The hydraulic oil tank of a mobile machine has walls only 3 mm thick, and a suction cock and a return filter must be bolted to them without leaking. Both have an ISO 6162-1 flange of DN 38: a 38 mm bore, four M12 screws at 35.7 × 69.9 mm about its centre, a face of 66 × 96 mm, and an O-ring. The flange is 12 mm thick and its screws are 25 mm long. The wall has a 40 mm hole on the same centre. Oil stands at tank pressure, while the fittings shake with the machine. Two are used on each machine, or 40 a year.

A 3 mm wall can neither hold an M12 thread nor stay flat under an O-ring, so the part supplies both. It is a 15 mm S235 plate, laser-cut and tapped, and seal-welded to the tank round its edge. As rolled, its face is too rough and scaly for an O-ring. Before welding it is milled to Ra 1.6 µm, which takes off 0.5 mm at most, and it is masked when the tank is painted.

The screws reach 25 − 12 = 13 mm into it. That is more than one diameter of thread, and they stop 2 mm short of the tank wall, or 1.5 mm where the milling takes its full 0.5 mm. The tapped holes run right through because the wall behind closes them. The edge weld keeps oil from creeping out round the plate, and thread lock seals the screws.

The outline repeats the flange's 66 × 96 mm, with 14 mm corners for an unbroken weld. The 38 mm bore continues the flange's. Between bore and threads 14 mm of face remain for the seal.

CAD program (build123d, mm):

```python
"""Port pad."""

from functools import cache
from math import acos, sin, tan
from build123d import *

X, Y, Z = (1, 0, 0), (0, 1, 0), (0, 0, 1)
THROUGH = 3000


def grid(us, vs):
    return [(u, v) for u in us for v in vs]


def both(half, middle=0):
    return middle - half, middle + half


PORT_BORE, PORT_SCREWS, PORT_OUTLINE = 38, grid(both(17.85), both(34.95)), (66, 96, 14)  # ISO 6162-1 flange, DN 38
PORT_PAD_T = 15


def sketch_plane(axis, level=0):
    """The plane across an axis at a level, and the way in which levels rise."""
    if isinstance(axis, Plane):
        return axis.offset(level), axis.z_dir
    return {X: Plane.YZ.offset(level), Y: Plane.XZ.offset(-level), Z: Plane.XY.offset(level)}[axis], Vector(axis)


def path(points, closed=False):
    """Straight lines through (u, v); a third number rounds that corner."""
    spots, runs = [Vector(p[0], p[1]) for p in points], []
    for k, p in enumerate(points):
        if len(p) < 3 or not p[2]:
            runs.append([spots[k]])
            continue
        a, b = ((spots[j % len(spots)] - spots[k]).normalized() for j in (k - 1, k + 1))
        half = acos(a.dot(b)) / 2
        back, rise = p[2] / tan(half), p[2] / sin(half) - p[2]
        runs.append([spots[k] + a * back, spots[k] + (a + b).normalized() * rise, spots[k] + b * back])
    edges = []
    for run, following in zip(runs, runs[1:] + [runs[0] if closed else None]):
        if len(run) == 3:
            edges.append(Edge.make_three_point_arc(*run))
        if following and (following[0] - run[-1]).length > 1e-6:
            edges.append(Edge.make_line(run[-1], following[0]))
    return Wire(edges)


def rect(u0, u1, v0, v1, r=0):
    return [(u0, v0, r), (u1, v0, r), (u1, v1, r), (u0, v1, r)]


def centred(w, h, r=0, at=(0, 0)):
    return rect(*both(w / 2, at[0]), *both(h / 2, at[1]), r)


def pad(axis, outline, start, end, mode=Mode.ADD):
    """Extrudes an outline, or a tuple of outlines, between two levels of an axis."""
    plane, way = sketch_plane(axis, start)
    faces = [plane * Face(o if isinstance(o, Wire) else path(o, True)) for o in (outline if isinstance(outline, tuple) else (outline,))]
    extrude(faces, abs(end - start), dir=way * (1 if end > start else -1), mode=mode)


def boss(axis, d, start, end, spots=((0, 0),), mode=Mode.ADD):
    pad(axis, tuple(Wire.make_circle(d / 2, Plane((*spot, 0))) for spot in spots), start, end, mode)


def drill(axis, d, spots=((0, 0),), start=-THROUGH, end=THROUGH):
    boss(axis, d, start, end, spots, Mode.SUBTRACT)


@cache
def make_port_pad():
    """Seal-welded to the tank round its edge."""
    with BuildPart() as plate:
        pad(Z, centred(*PORT_OUTLINE), 0, PORT_PAD_T)
        drill(Z, PORT_BORE)
        drill(Z, 12, PORT_SCREWS)
    return plate.part


result = make_port_pad()
```
